Three gearboxes drive each robot mop, so 60,000 of these upper halves are needed a year; each closes a greased gear train and holds the upper ends of its shafts. Origin on the output shaft at the split face, z up, in mm: the lower half's outline has corners (−25.5, −25.5) R24.5, (14, −25.5) R30, (60, −22) R8, (69.6, 8) R8, (69.6, 25.5) R3 and (−25.5, 25.5) R24.5, with 2.9 screws in 5.25 recesses, 1.4 deep, at (−19.3, ±19.3), (65.8, −8.4) and (26, 26.9). A bush, 9 outside, carries up to 40 N between z 5.5 and 11.5, where its 12 mm flange with a flat at x 5.3 rests; a 3 mm gear pin at x 28.8 ends at z 9.5; and a 9 x 4 bearing with 12 N of thrust lies along y at (49.1, −14, −6.5), behind a 27.7 motor on a plate 36 x 1.5 at y 21.7 to 23.2. Under the lid turn the output gear, 44.8 across with its top at z 4.5 and its 12 mm hub up to z 5.3, and, on the gear pin, a worm wheel 34.3 across from z −9.5 to −3.5 with a pinion up to z 4.5.

Shaft positions decide how the gears mesh, so the lid needs a stiff material and a positive location. I mould it in PA6-GF30 with 2 mm walls. At each screw a 5.1 mm spigot, 1.2 mm long, enters the lower half's recess and lines up the two halves.

The bush is pressed into an 8.94 mm bore in a boss 5.6 mm long. At 40 N the pressure is 40 / (9 x 5.6) = 0.8 MPa. A small lug beside the bush's flat keeps it from turning with the shaft. A second boss takes the end of the gear pin in a 3.02 mm hole.

A saddle reaches down past the split to the worm's axis and closes over the upper half of the bearing, whose shoulders take thrust both ways. It is cored from outside, so it doesn't sink. Two slotted posts hold the ends of the motor plate, and a window clears the motor.

The model, in FreeCAD:

```python
"""Gearbox lid. The origin is on the output shaft, z up, but the split face lies at z = 38.5 here, where the brief has z = 0."""

import FreeCAD as App
import Part
from FreeCAD import Vector
import math

THIN = 2
DRAFT = 0.6
CLEAR = 3.2
MODULE = 0.8
WORM_STARTS = 2
WORM_D = 8
WHEEL_TEETH = 40
PINION_TEETH = 18
GEAR_TEETH = 54
LEAD_ANGLE = math.degrees(math.asin(WORM_STARTS * MODULE / WORM_D))
WHEEL_D = WHEEL_TEETH * MODULE / math.cos(math.radians(LEAD_ANGLE))
IDLER_X = MODULE * (PINION_TEETH + GEAR_TEETH) / 2
WORM_X = IDLER_X + (WHEEL_D + WORM_D) / 2
WORM_Z = 32
TIP_BEARING = (4, 9, 4)
TIP_Y = -12
SADDLE = (13, 7)
PINION_TOP = 43
GEAR_PIN_D = 3
JOURNAL_Z = 43.6
BUSH = (6, 9, 7.5)
BUSH_SEAT = 8.94
BUSH_Z = 50
BUSH_FLAT = 5.3
CASE = [(-25.5, -25.5), (14, -25.5), (60, -22), (69.6, 8), (69.6, 25.5), (-25.5, 25.5)]
CASE_R = [24.5, 30, 8, 8, 3, 24.5]
SPLIT_Z = 38.5
CASE_TOP = 47.5
CASE_LUGS = [(-19.3, -19.3), (65.8, -8.4), (26, 26.9), (-19.3, 19.3)]
LUG_D = 7.4
MOTOR_D = 27.7
MOTOR_Y = 23.2
PLATE_W = 36
PLATE_T = 1.5


def rounded(points, radius, inset=0, z=0):
    """A counter-clockwise polygon, set in by inset, with round corners."""
    corners, count = [], len(points)
    for i in range(count):
        before, at, after = [Vector(*points[k % count], z) for k in (i - 1, i, i + 1)]
        u, v = (at - before).normalize(), (after - at).normalize()
        turn = math.atan2(u.cross(v).z, u.dot(v))
        inward = Vector(-(u + v).y, (u + v).x, 0).normalize()
        at = at + inward * (inset / math.cos(turn / 2))
        r = (radius[i] if isinstance(radius, list) else radius) - math.copysign(1, turn) * inset
        leg = r * math.tan(abs(turn) / 2)
        middle = at + inward * math.copysign(r / math.cos(turn / 2) - r, turn)
        corners.append((at - u * leg, middle, at + v * leg))
    edges = []
    for i, c in enumerate(corners):
        edges.append(Part.Arc(*c).toShape())
        edges.append(Part.LineSegment(c[2], corners[(i + 1) % count][0]).toShape())
    return Part.Wire(edges)


def tapered(points, radius, *rows):
    """A drafted body through rows (z, inset) of a rounded polygon."""
    return Part.makeLoft([rounded(points, radius, inset, z) for z, inset in rows], True, True)


def oblong(w, h, x=0, y=0):
    return [(x + w / 2, y - h / 2), (x + w / 2, y + h / 2), (x - w / 2, y + h / 2), (x - w / 2, y - h / 2)]


def post(d, root, end, at=(0, 0), draft=DRAFT):
    """A round post or core pin, d across at its free end and drafted toward its root."""
    height = abs(end - root)
    base, way = Vector(*at, root), Vector(0, 0, math.copysign(1, end - root))
    if not draft:
        return Part.makeCylinder(d / 2, height, base, way)
    return Part.makeCone(d / 2 + height * math.tan(math.radians(draft)), d / 2, height, base, way)


def bore(d, z0, z1, at=(0, 0)):
    return post(d, z0, z1, at, 0)


def web(w, h, root, end, at=(0, 0)):
    """A drafted rib, w by h at its free end."""
    grow = 2 * abs(end - root) * math.tan(math.radians(DRAFT))
    wires = []
    for z, g in sorted([(root, grow), (end, 0)]):
        points = [Vector(x, y, z) for x, y in oblong(w + g, h + g, *at)]
        wires.append(Part.makePolygon(points + points[:1]))
    return Part.makeLoft(wires, True, True)


def case_body(inset, floor, rim):
    """Half a gearbox, drafted from the split to its floor or roof."""
    rows = sorted((z, inset + abs(z - SPLIT_Z) * math.tan(math.radians(0.8)) * math.copysign(1, (z - SPLIT_Z) * (floor - SPLIT_Z))) for z in (floor, rim))
    return tapered(CASE, CASE_R, *rows)


def motor_window(floor, rim):
    return web(MOTOR_D + 1.2, 8, rim, floor, (WORM_X, MOTOR_Y + 3.95))


def plate_guides(floor):
    """The two posts that take the ends of the motor plate, and the slot for it."""
    posts = [web(4.4, 4, floor, SPLIT_Z, (WORM_X + way * (PLATE_W / 2 - 0.6), MOTOR_Y - 1.2)) for way in (1, -1)]
    inward = math.copysign(1, SPLIT_Z - floor)
    return posts, web(PLATE_W + 0.1, PLATE_T + 0.1, SPLIT_Z + inward, floor + inward * 0.5, (WORM_X, MOTOR_Y - PLATE_T / 2))


def tip_saddle(floor, face):
    """Half the seat of the worm's bearing, standing on the floor or roof; what is cut from it; and the pocket that cores it from the outer face."""
    at, way = (WORM_X, TIP_Y - TIP_BEARING[2] / 2), math.copysign(1, WORM_Z - floor)
    saddle = tapered(oblong(*SADDLE, *at), 1.5, *sorted([(floor - way, -0.2), (WORM_Z, 0)]))
    seat = []
    for r, length in ((TIP_BEARING[1] / 2 + 0.02, TIP_BEARING[2] + 0.06), (TIP_BEARING[1] / 2 - 0.7, SADDLE[1] + 2)):
        seat.append(Part.makeCylinder(r, length, Vector(at[0], at[1] - length / 2, WORM_Z), Vector(0, 1, 0)))
    return saddle, [*seat, web(SADDLE[0] - 2 * THIN, SADDLE[1] - 2 * THIN + 0.4, face - way, WORM_Z - way * (TIP_BEARING[1] / 2 + THIN), at)]


roof = CASE_TOP - THIN
posts, slot = plate_guides(roof + 0.5)
cap, seat = tip_saddle(roof, CASE_TOP)

lid = case_body(0, CASE_TOP, SPLIT_Z)
lid = lid.fuse([post(LUG_D - 0.2, SPLIT_Z, CASE_TOP, at) for at in CASE_LUGS]).removeSplitter()
lid = lid.cut(case_body(THIN, roof, SPLIT_Z - 1)).removeSplitter()

adds = [post(5.1, SPLIT_Z + 0.5, SPLIT_Z - 1.2, at) for at in CASE_LUGS]  # spigots that locate it
adds.append(web(THIN, 5, roof + 1, BUSH_Z + 1.2, (BUSH_FLAT + 0.2 + THIN / 2, 0)))  # the lug that keeps the bush from turning
adds += [post(BUSH[1] + 4, roof + 1, z) for z in (JOURNAL_Z + 0.8, BUSH_Z)]
adds += [post(7, roof + 1, z, (IDLER_X, 0)) for z in (PINION_TOP + 0.3, BUSH_Z)]
adds += [cap, *posts]
lid = lid.fuse(adds).removeSplitter()

cuts = [slot, *seat, motor_window(CASE_TOP + 1, SPLIT_Z - 1)]
cuts.append(bore(BUSH_SEAT, roof - 3, BUSH_Z + 1))
cuts.append(bore(GEAR_PIN_D + 0.02, roof - 3, BUSH_Z - 1.6, (IDLER_X, 0)))
cuts += [bore(CLEAR, SPLIT_Z - 2, CASE_TOP + 1, at) for at in CASE_LUGS]
lid = lid.cut(cuts).removeSplitter()

circles = [e for e in lid.Edges if isinstance(e.Curve, Part.Circle)]
mouth = [e for e in circles if e.Curve.Radius < BUSH[1] / 2 and e.Curve.Center.z > BUSH_Z - 0.1 and abs(e.Curve.Center.x) < 1]
lid = lid.makeChamfer(0.4, mouth)

result = lid
Part.show(result)
```
